Each of 1,500 small grippers a year has to show its type, air pressure and a note on its closing spring, legible for years at 5 to 80 °C near greased slides. The place for it is the flat of a black anodised broad face, 33.5 mm wide between rounded edges and free from the base edge down to screw counterbores that begin 32.2 mm below it; neighbouring grippers stand close, so it may add hardly any thickness.

White PET film with adhesive gives dark print a strong contrast on the black body and stands the grease and the heat. At 0.1 mm it adds next to nothing to the gripper's thickness.

The label is 31.5 × 19.3 mm. That leaves 1 mm of flat at each side, so a slightly crooked label still does not wrap over the rounded edges, where it would start to peel. The height leaves ample room above the counterbores. Corners of 1 mm radius lift less easily than sharp ones.

A steel-rule die cuts the outline in one stroke. The die is cheap enough for 1,500 a year.

The model, in build123d:

```python
"""Label."""

from build123d import *

LABEL_L = 31.5
LABEL_H = 19.3
LABEL_R = 1
LABEL_T = 0.1

with BuildPart() as label:
    with BuildSketch():
        RectangleRounded(LABEL_L, LABEL_H, LABEL_R)
    extrude(amount=LABEL_T)

result = label.part
```
